This part carries one long edge of a treatment couch's deck and an accessory rail.

Datum: the deck's front tip (x) and the frame's upper face (z = 0).

- The deck is 1882 mm long and 20 thick, its underside at z = 70. M5 screws come down at x = 15 and every 140 mm, to 1835, reaching 10 mm below it.
- Inside, supports stand at x = 665, 1255 and 1872, with M6 screws at z = 28 and 52.
- Outside, the accessory rail needs M6 threads at z = 24: x = 785, 820, 975, 1010, 1385 and 1766.
- From x = 145 to 635, treatment beams cross at a slant. At least 30 % of the side must be open there.
- A fixed cover passes 6 mm below z = 0. With the couch's top drawn in, the cover's front end lies at x = 125.
- Worst load: 1825 N down at the tip.
- 100 a year.

Ahead of the first support, 665 mm of deck hangs on this edge, so depth counts. The beam fills the full 70 mm between frame and deck. It is cut from 12 mm S355 steel plate, just thick enough for M5 threads in its upper edge, and painted against rust.

Nine triangular windows, alternately upright and inverted, open about 35 % of the side where beams cross. Triangles leave diagonals that carry shear.

The upper chord is 20 mm high because the deck's threads go 11.6 mm into it. The lower one is 11 mm. At the rearmost window the tip load makes 1825 N × 586 mm = 1.07 kN m, so the lower chord carries 1070 / 54.5 mm = 19.6 kN, or 149 MPa. The steel yields near 355 MPa.

The plate is steel for its stiffness: in 6061 aluminium the beam would be strong enough, but not stiff enough. With the top drawn in, the tip load would make it sag 11.7 mm over the cover's front end: 6.9 mm from bending ahead of the first support, and 0.0089 rad × 540 mm = 4.8 mm from its tilt at that support. The gap is 6 mm, so it would land on the cover. Steel cuts the sag to 11.7 mm × 69 / 210 = 3.8 mm, which leaves 2.2 mm. For that, the beam weighs 11.1 kg instead of 3.8 kg, and its bars shade a treatment beam as 35 mm of aluminium would. Aluminium would have to be 30 mm thick, and a treatment beam at 45° would then find only 9 mm of each window's 39 mm height open.

The supports' screws are countersunk into the outer face. The front end slopes back 27 mm toward the bottom.

The part in build123d (millimetres):

```python
"""Near top beam, of S355 steel plate: in aluminium it would sag onto the cover. Here the deck's front tip lies at x = 475, the frame's upper face at z = 592 and the beam's outer face at y = -274."""

from typing import NamedTuple
from build123d import *

Y = Vector(0, 1, 0)
Z = Vector(0, 0, 1)
SIDES = (-1, 1)
BELOW = (Align.CENTER, Align.CENTER, Align.MAX)


def along(y):
    """The upright plane at y: it is sketched on in x and z, and extruded toward -y."""
    return Plane.XZ.offset(-y)


def both(half):
    return (-half, half)


def size(limits):
    return limits[1] - limits[0]


def middle(limits):
    return sum(limits) / 2


def grid(xs, ys, zs):
    """Every point that these coordinates give; each is one number or several."""
    xs, ys, zs = (v if isinstance(v, (tuple, list, range)) else (v,) for v in (xs, ys, zs))
    return [(x, y, z) for x in xs for y in ys for z in zs]


def facing(way, points):
    """Places at these points, with their z pointing that way."""
    return [Location(Plane(point, z_dir=way)) for point in points]


def rod(d, zs, mode=Mode.ADD):
    """A cylinder along z of the present locations, between two limits."""
    with Locations((0, 0, middle(zs))):
        Cylinder(d / 2, abs(size(zs)), mode=mode)


def bore(d, zs):
    rod(d, zs, Mode.SUBTRACT)


PITCH = {3: 0.5, 4: 0.7, 5: 0.8, 6: 1, 8: 1.25, 10: 1.5, 12: 1.75, 16: 2, 20: 2.5}
CLEARANCE = {3: 3.4, 4: 4.5, 5: 5.5, 6: 6.6, 8: 9, 10: 11, 12: 13.5, 16: 17.5, 20: 22}
CAP_HEAD = {3: 5.5, 4: 7, 5: 8.5, 6: 10, 8: 13, 10: 16, 12: 18, 16: 24, 20: 30}
SUNK = "ISO10642"


class Screws(NamedTuple):
    """Like screws. Each seat lies under a head, with z out of the work; grip is what the screw clamps."""
    standard: str
    d: int
    length: int
    grip: float
    seats: list

    def at(self, *places):
        return self._replace(seats=[place * seat for place in places for seat in self.seats])

    def threads(self):
        """The tapped holes that a bought unit has for these screws."""
        ends = lambda seat: [tuple((seat * Pos(0, 0, -z)).position) for z in (self.grip, self.length + 2 * PITCH[self.d])]
        return [{"male": False, "d": self.d, "pitch": PITCH[self.d], "from": a, "to": b} for a, b in map(ends, self.seats)]


def clear(*rows, sunk=0):
    """Clearance holes for these screws; sunk is the depth of a counterbore over the seat."""
    for row in rows:
        with Locations(*row.seats):
            bore(CLEARANCE[row.d], (-row.grip - 1, 1))
            if sunk:
                bore(CAP_HEAD[row.d] + 2, (0, sunk))
            if row.standard == SUNK:
                Cone(row.d / 2, 1.12 * row.d, 0.62 * row.d, align=BELOW, mode=Mode.SUBTRACT)


def tap(*rows, through=0):
    """Tapped holes for these screws: blind, two pitches past the tip, or through that thickness."""
    for row in rows:
        with Locations(*row.seats):
            bore(row.d, (-row.grip - through - 1 if through else -row.length - 2 * PITCH[row.d], -row.grip + 1))


CHANNEL_HEIGHT = (540, 592)
TOP_X = (475, 2357)
TOP_Z = (662, 682)
INDEX_X = [490 + 140 * k for k in range(14)]
BEAM_Y, BEAM_NOSE = (262, 274), 502
LATTICE_X, LATTICE_Z, LATTICE_BAYS = (620, 1110), (603, 650), 5
TOP_RIB_X = (1140, 1730, TOP_X[1] - 10)
DECK_SCREWS = Screws(SUNK, 5, 30, size(TOP_Z), facing(Z, grid(INDEX_X, both(middle(BEAM_Y)), TOP_Z[1])))
RIB_END_SCREWS = [Screws(SUNK, 6, 25, size(BEAM_Y), facing(side * Y, grid(0, side * BEAM_Y[1], (620, 644)))) for side in SIDES]
TOP_RIBS = [Pos(x, 0, 0) for x in TOP_RIB_X]
SIDE_RAIL_X, SIDE_RAIL_Z, SIDE_RAIL, SIDE_RAIL_GAP = (1243, 2291), 616, (25, 10), 10  # the standard 25 x 10 accessory rail
BRACKET_SCREW_X = (1260, 1295, 1450, 1485)
SPACER_X = (1860, SIDE_RAIL_X[1] - 50)
SIDE_RAIL_SCREWS = [Screws(SUNK, 6, 30, SIDE_RAIL[1] + SIDE_RAIL_GAP, facing(side * Y, grid(BRACKET_SCREW_X + SPACER_X, side * (BEAM_Y[1] + SIDE_RAIL_GAP + SIDE_RAIL[1]), SIDE_RAIL_Z))) for side in SIDES]
side = -1

bay, (low, high) = size(LATTICE_X) / LATTICE_BAYS, LATTICE_Z
with BuildPart() as beam:
    with BuildSketch(along(max(side * y for y in BEAM_Y))):
        Polygon((BEAM_NOSE, CHANNEL_HEIGHT[1]), (TOP_X[1], CHANNEL_HEIGHT[1]), (TOP_X[1], TOP_Z[0]), (TOP_X[0], TOP_Z[0]), align=None)
        with BuildSketch(mode=Mode.SUBTRACT) as windows:
            for k in range(2 * LATTICE_BAYS - 1):
                x, (base, tip) = LATTICE_X[0] + (k + 1) * bay / 2, (high - 8, low) if k % 2 else (low, high - 8)
                Polygon(*[(x - 0.36 * bay, base), (x + 0.36 * bay, base), (x, tip)][::-1 if k % 2 else 1], align=None)
            fillet(windows.vertices(), 3)
    extrude(amount=size(BEAM_Y))
    clear(RIB_END_SCREWS[side > 0].at(*TOP_RIBS))
    tap(DECK_SCREWS)
    tap(SIDE_RAIL_SCREWS[side > 0], through=size(BEAM_Y))

result = beam.part
```
